A valve drive's steel pinion must not rub on its hard-anodised aluminium housing endways. Two washers prevent it, and we want one design for both places.

The lower one lies between the flat top of a steel cam, Ø26, and a Ø25 spot face in the housing, with 1.3 mm between them. The upper one lies in another Ø25 spot face, 0.5 mm deep, under a steel shim ring 16 × 22 mm, with 1 mm of height. The Ø16 shaft turns 90° in both. An O-ring 17.2 mm across must pass through the lower washer during assembly.

At 10 bar, air pushes the pinion down with about 700 N, which the upper washer carries. Greased for life, up to 80 °C. We need 12,000 a year.

Acetal slides well on both steel and anodised aluminium, and a plain flat ring is simple to mould.

The thickness is 1 mm. That fills the upper gap and leaves the pinion 0.3 mm of end play in the lower one. The 18 mm hole passes the O-ring with 0.4 mm all round. The outside is 24 mm, so the rims of the spot faces keep the washer centred to within 0.5 mm.

The load bears only under the shim, between 18 and 22 mm in diameter. That is 126 mm², so 700 N gives 5.6 MPa. Both faces are alike, so the washer can't be fitted upside down.

The model, in OpenSCAD:

```openscad
// Thrust washer.

$fn = 96;

WASHER_HOLE = 18;
WASHER_D = 24;
WASHER_T = 1;

eps = 0.01;

difference() {
    cylinder(d = WASHER_D, h = WASHER_T);
    translate([0, 0, -eps])
        cylinder(d = WASHER_HOLE, h = WASHER_T + 2 * eps);
}
```
